This cover forms a guide robot's chest round a touch screen that leans back 7 degrees. Datum: the screen's middle on the cover's face, x across, y up the screen. The visible area is 336 x 598 mm. The screen's metal tray, 24 mm behind the face, has screw points at x ±186, y ±95 and ±285. A camera looks out at y -349 through 76 x 22 mm, and microphones at y 336 through 116 x 8 mm. The back cover, 438 mm wide, meets this one across a 1.5 mm seam on the upright plane of the shoulder axis, 163 mm behind the datum. Shoulder housings 56 mm thick cross the seam 289 mm above it. On each flank the back cover has three tongues, 1.25 mm thick and 100 mm long, which reach behind this cover's edge 253 and 33 mm below the datum and 187 mm above it. The flanks end over the dome of the robot's base, whose top is 431 mm below the datum; in front, an apron 392 mm wide runs on down into a notch in the dome, to 487 mm below the datum. Each flank carries a light strip 44 mm behind the face, whose lead needs a 5 mm hole at y -388. The cover must come off forward with arms, head and a 230 mm wide collar, whose front is 65 mm behind the datum, in place, and its flanks must resist a hand's push. 1,000 a year.

At this volume a mould pays for the bosses and openings, so it is one ABS moulding with 3 mm walls. The mould opens square to the screen, not level. Window, bevel and bosses then all lie along the pull. The 5 mm holes for the lights' leads lie across it and are drilled after moulding.

Half-round cut-outs of 60 mm diameter at the seam clear the shoulder housings, and a notch in the top clears the collar, so the cover slides straight forward. The flanks draft 1.5 degrees from the seam. Since the pull is tilted 7 degrees, the lower end of a plain half-round would be an undercut of 0.2 mm. So the last 4 mm of that edge slope 8 degrees down to the seam, which leaves 1 degree of draft.

Eight bosses, 8 mm at their free ends with 3.3 mm pilots, reach back to the tray for 4.2 mm tapping screws. Each stands in a shallow hollow, 0.8 mm deep, which thins the wall at its root so that no sink mark shows beside the screen.

Three tongues on each flank, 1.25 mm thick and 100 mm long, reach behind the back cover's edge and keep that from being pushed in. Between them, rebates take the back cover's own three tongues, which hold this cover's flanks against a push in the same way. An 11 mm bevel leads down to the screen.

The part in build123d (millimetres):

```python
"""Torso front.

The torso is drawn in the robot's frame, with z up from the floor and y to the back.
The finished part lies in the screen's frame: the datum is its origin, y runs up the screen and z out of it.
"""

import functools
import math
from build123d import *

WALL = 3  # large mouldings
SEAM = 0.5  # between neighbouring covers
DRAFT = 1
LEAD_HOLE = 5  # for a thin cable
BOSS_LARGE = (8, 3.3)  # outside and pilot for a 4.2 tapping screw
DOME_ROWS = [(290, 266, 280, 280, 2.7), (320, 263, 270, 268, 2.9), (350, 258, 249, 241, 3.4), (380, 251, 216, 200, 4.6), (405, 244, 190, 170, 6.5), (430, 237, 182, 158, 8.5), (462, 224, 179, 153, 11)]
WAIST_Z = DOME_ROWS[-1][0]
APRON_W, APRON_Z, APRON_SAG = 392, 406, 10  # the front panel's lower end, let into the dome
APRON_BACK = -160  # where its notch in the dome ends
AXIS_Y = 20  # plane of the neck and shoulder axes, and of the side seams
TORSO_W, TORSO_TOP, TORSO_BACK = 438, 1278, 150
TORSO_DRAFT, TORSO_EDGE_R, TORSO_TOP_R = 1.5, 20, 80
SIDE_SEAM = 1.5  # between front and back: it takes up the welded frame's error
TONGUE, TONGUE_PLAY = (1.25, 7, 100), (0.2, 2)  # thickness, reach past the middle of the seam and length; play across and along
TONGUES_Z = {-1: (530, 750, 970), 1: (640, 860, 1080)}  # on the front and on the back in turn, so that neither flank can be pushed in
KNEE_Z, KNEE_R = 500, 600  # the front tucks in below the screen
SCREEN_W, SCREEN_H, SCREEN_Y, SCREEN_Z, SCREEN_TILT = 336, 598, -143, 893, 7
BEZEL, BEZEL_DEPTH = 11, 7
DISPLAY_T = 17
TRAY_BOSSES = [(x, y) for x in (-186, 186) for y in (-285, -95, 95, 285)]
BOSS_MOAT = (11, 0.8)  # diameter and depth of the hollow in which each stands, against sink marks
DEPTH_EYE_Y, DEPTH_EYE_W, DEPTH_EYE_H = -349, 76, 22  # along the screen from its middle
EYE_BEVEL, EYE_DEPTH = 6, 2
MIC_Y, MIC_W, MIC_H, MIC_SLANT = 336, 116, 8, 55
SIDE_LIGHT = (8, 4, 620, 44, 790)  # width, thickness, length, depth behind the front, and height of its middle
SHOULDER_Z, SHOULDER_HOLE = 1182, 60
COLLAR_W, COLLAR_FRONT, COLLAR_BACK, COLLAR_DRAFT, COLLAR_R = 230, -78, 128, 4, 16
COLLAR_BAND = (1.2, 5)  # round its foot: how far it stands out, and its height over the torso
NOTCH_DRAFT = {-1: 0.6, 1: 0}  # of the torso's notches round it; in the back's, the mould's parting runs across the edge
COLLAR_FOOT_Z = 1235
SCREEN = Plane((0, SCREEN_Y, SCREEN_Z), (1, 0, 0), (0, -math.cos(math.radians(SCREEN_TILT)), math.sin(math.radians(SCREEN_TILT))))
FAR = 1500


def tan(degrees):
    return math.tan(math.radians(degrees))


def slab(x=(-FAR, FAR), y=(-FAR, FAR), z=(-FAR, FAR)):
    """A block between the given limits."""
    return Solid.make_box(x[1] - x[0], y[1] - y[0], z[1] - z[0], Plane((x[0], y[0], z[0])))


def taper(at, way, d, length, draft=DRAFT):
    """A drafted round body that is d across at its start and widens along way."""
    return Solid.make_cone(d / 2, d / 2 + length * tan(draft), length, Plane(at, z_dir=way))


def boss(at, way, size, length):
    """A screw boss from its free end to the wall behind it, cored for its whole length."""
    return taper(at, way, size[0], length, 0.6).cut(taper(at, way, size[1], length, -0.6))


def bores(holes):
    return [Solid.make_cylinder(d / 2, depth + 1, Plane(at - way, z_dir=way)) for at, way, d, depth in holes]


def apron_zone(gap, front=-FAR, back=APRON_BACK):
    """The front panel's apron, as a prism from the front."""
    half = APRON_W / 2 + gap
    with BuildPart() as zone:
        with BuildSketch(Plane.XZ.offset(-back)):
            with BuildLine():
                sag = ThreePointArc((-half, APRON_Z + APRON_SAG - gap), (0, APRON_Z - gap), (half, APRON_Z + APRON_SAG - gap))
                Polyline(sag @ 1, (half + 2, WAIST_Z + 20), (-half - 2, WAIST_Z + 20), sag @ 0)
            make_face()
        extrude(amount=back - front)
    return zone.part


def screen_y(z, depth=0):
    """Where a plane at that depth behind the screen's surround lies at height z."""
    return SCREEN_Y + (z - SCREEN_Z) * tan(SCREEN_TILT) + depth * math.hypot(1, tan(SCREEN_TILT))


@functools.cache
def torso_profile(inset, side=0):
    """The torso seen from the side, as a prism across it; with a side, only that half, run on past the seam."""
    low, lap = APRON_Z - 20, 20
    front_z, back_z = (TORSO_TOP - run * tan(TORSO_DRAFT) for run in (AXIS_Y - screen_y(TORSO_TOP), TORSO_BACK - AXIS_Y))
    knee, brow, nape = (screen_y(KNEE_Z), KNEE_Z), (screen_y(front_z), front_z), (TORSO_BACK, back_z)
    front, back = [brow, knee, (knee[0] + (KNEE_Z - low) * tan(SCREEN_TILT), low)], [(TORSO_BACK, low), nape]
    seam = [(AXIS_Y - side * lap, low), (AXIS_Y - side * lap, TORSO_TOP + abs(side) * lap * tan(TORSO_DRAFT))]
    outline = {-1: front + seam, 0: front + back + seam[1:], 1: back + seam[::-1]}[side]
    with BuildPart() as prism:
        with BuildSketch(Plane.YZ) as profile:
            Polygon(*outline, align=None)
            if inset:
                offset(amount=-inset, kind=Kind.INTERSECTION)
            for corner, radius in ((knee, KNEE_R), (brow, TORSO_TOP_R), (nape, TORSO_TOP_R)):
                if corner in outline:
                    fillet(profile.vertices().sort_by_distance((*corner, 0))[0], radius - inset)
        extrude(amount=TORSO_W, both=True)
    return prism.part


@functools.cache
def torso_body(inset, side):
    """The front (side -1) or the back (side 1) of the torso, drafted from the side seam, with rounded edges."""
    run = 300
    wide, narrow = (TORSO_W / 2 - inset + way * run * tan(TORSO_DRAFT) for way in (1, -1))
    with BuildPart() as torso:
        with BuildSketch():
            Polygon(*[(-wide, AXIS_Y - side * run), (wide, AXIS_Y - side * run), (narrow, AXIS_Y + side * run), (-narrow, AXIS_Y + side * run)][::side], align=None)
        extrude(amount=FAR)
        add(torso_profile(inset, side), mode=Mode.INTERSECT)
        flanks = torso.faces().sort_by(Axis.X)
        fillet([e for f in (flanks[0], flanks[-1]) for e in f.edges() if (e.center().Y - AXIS_Y) * side > 0 and e.center().Z > APRON_Z - 10], TORSO_EDGE_R - inset)
        add(slab(y=sorted((AXIS_Y, -side * FAR))), mode=Mode.SUBTRACT)
    return torso.part


def collar_notch(side):
    """Front and back are cut round the collar, so that either comes off with the collar and the head in place"""
    out = COLLAR_BAND[0] + SEAM
    half, start, end = COLLAR_W / 2 + out, AXIS_Y - side * 20, (COLLAR_BACK if side > 0 else COLLAR_FRONT) + side * out
    with BuildPart() as notch:
        with BuildSketch(Plane.XY.offset(COLLAR_FOOT_Z)) as outline:
            mouth = half + abs(end - start) * tan(NOTCH_DRAFT[side])
            Polygon(*[(-mouth, start), (mouth, start), (half, end), (-half, end)][::side], align=None)
            fillet([v for v in outline.vertices() if abs(v.Y - end) < 1], COLLAR_R + out)
        extrude(amount=70, taper=COLLAR_DRAFT)
    return notch.part


def front_shoulders():
    """The shoulders' hole, drawn out back and down: the front's mould opens square to the screen, and a plain half-round would be an undercut at its lower end."""
    with BuildPart() as hole:
        with BuildSketch(Plane.YZ):
            with Locations(Pos(AXIS_Y, SHOULDER_Z) * Rot(0, 0, -SCREEN_TILT - DRAFT) * Pos(SHOULDER_HOLE / 2, 0)):
                SlotCenterToCenter(SHOULDER_HOLE, SHOULDER_HOLE)
        extrude(amount=TORSO_W, both=True)
    return hole.part


def torso_openings(side):
    """What is cut from either half's rim: the waist, the neck and the shoulders."""
    waist = slab(z=(0, WAIST_Z + SEAM))
    shoulders = Solid.make_cylinder(SHOULDER_HOLE / 2, 2 * TORSO_W, Plane((-TORSO_W, AXIS_Y, SHOULDER_Z), z_dir=(1, 0, 0)))
    return [waist if side > 0 else waist.cut(apron_zone(0)), collar_notch(side), shoulders if side > 0 else front_shoulders()]


def lap(z, x0, x1, length, side, y0, y1):
    """A drafted block inside each flank at height z. It runs from y0 to y1, which count from the seam away from that side."""
    blocks = []
    for hand in (1, -1):
        with BuildPart(mode=Mode.PRIVATE) as block:
            for y in (y0, y1):
                with BuildSketch(Plane.XZ.offset(side * y - AXIS_Y - SIDE_SEAM / 2)):
                    with Locations((hand * (x0 + x1) / 2, z)):
                        Rectangle(x1 - x0 - 2 * y * tan(0.6), length - 2 * y * tan(15))
            loft(ruled=True)
        blocks.append(block.part)
    return blocks


def tongues(side):
    thickness, reach, length = TONGUE
    inside = TORSO_W / 2 - WALL
    return [block for z in TONGUES_Z[side] for block in lap(z, inside, inside + thickness, length, side, -SIDE_SEAM / 2 - 0.5, reach)]


def rebates(side, grow=0):
    """Where that half makes room for the other's tongues."""
    (thickness, reach, length), (across, along) = TONGUE, TONGUE_PLAY
    inside = TORSO_W / 2 - WALL
    return [block for z in TONGUES_Z[-side] for block in lap(z, inside - 2, inside + thickness + across + grow, length + 2 * (along + grow), -side, 0, reach + SIDE_SEAM + grow)]


def bezel_body(inset):
    """The bevelled hollow round the screen, in the screen's frame."""
    with BuildPart() as bezel:
        for z, grow in ((1, BEZEL * (1 + 1 / (BEZEL_DEPTH - 1))), (1 - BEZEL_DEPTH, 0)):
            with BuildSketch(Plane.XY.offset(z)):
                RectangleRounded(SCREEN_W + 2 * (grow + 2 * inset), SCREEN_H + 2 * (grow + 2 * inset), 4 + grow + 2 * inset)
        loft(ruled=True)
        if inset:
            extrude(bezel.faces().sort_by(Axis.Z)[0], amount=inset / WALL)
    return bezel.part


def side_light_plane(side):
    """On the torso's flank, with y along the screen."""
    y = screen_y(SIDE_LIGHT[4], SIDE_LIGHT[3])
    normal = Vector(side, -tan(TORSO_DRAFT), 0).normalized()
    return Plane((side * (TORSO_W / 2 - (AXIS_Y - y) * tan(TORSO_DRAFT)), y, SIDE_LIGHT[4]), SCREEN.y_dir.cross(normal), normal)


SIDE_LIGHT_HOLES = [(SCREEN.to_local_coords(side_light_plane(s).from_local_coords((0, 20 - SIDE_LIGHT[2] / 2, 1))), Vector(-s, 0, 0), LEAD_HOLE, 8) for s in (1, -1)]


def microphone_slot(play=0):
    with BuildSketch(mode=Mode.PRIVATE) as slot:
        Trapezoid(MIC_W, MIC_H, MIC_SLANT, rotation=180)
        fillet(slot.vertices(), 1.5)
        if play:
            offset(amount=-play / 2)
    return slot.sketch


def eye_bevel():
    """The bevel round the depth camera's window, in the screen's frame."""
    with BuildPart() as bevel:
        for z, grow in ((0, EYE_BEVEL), (-EYE_DEPTH, 0)):
            with BuildSketch(Plane.XY.offset(z)):
                with Locations((0, DEPTH_EYE_Y)):
                    SlotOverall(DEPTH_EYE_W + 2 * grow, DEPTH_EYE_H + 2 * grow)
        loft(ruled=True)
    return bevel.part


def moulded_torso_front():
    """Built in the screen's frame: the surround lies on z = 0."""
    tray_z = -BEZEL_DEPTH - DISPLAY_T
    with BuildPart() as front:
        add(SCREEN.to_local_coords(torso_body(0, -1).cut(torso_body(WALL, -1)).cut(*torso_openings(-1), slab(z=(0, APRON_Z - 5)), *rebates(-1))))
        add([SCREEN.to_local_coords(tongue) for tongue in tongues(-1)])
        add(bezel_body(WALL) & slab(z=(-FAR, -1)))
        add([bezel_body(0), eye_bevel()], mode=Mode.SUBTRACT)
        with BuildSketch(Plane.XY.offset(-30)):
            RectangleRounded(SCREEN_W, SCREEN_H, 4)
            with Locations((0, DEPTH_EYE_Y)):
                SlotOverall(DEPTH_EYE_W, DEPTH_EYE_H)
            with Locations((0, MIC_Y)):
                add(microphone_slot())
        extrude(amount=40, mode=Mode.SUBTRACT)
        add([taper((x, y, BOSS_MOAT[1] - WALL), (0, 0, -1), BOSS_MOAT[0], BOSS_MOAT[1], 45) for x, y in TRAY_BOSSES], mode=Mode.SUBTRACT)
        add([boss((x, y, tray_z), (0, 0, 1), BOSS_LARGE, -tray_z - 1) for x, y in TRAY_BOSSES])
    return front.part


with BuildPart() as front:
    add(moulded_torso_front())
    add(bores(SIDE_LIGHT_HOLES), mode=Mode.SUBTRACT)

result = front.part
```
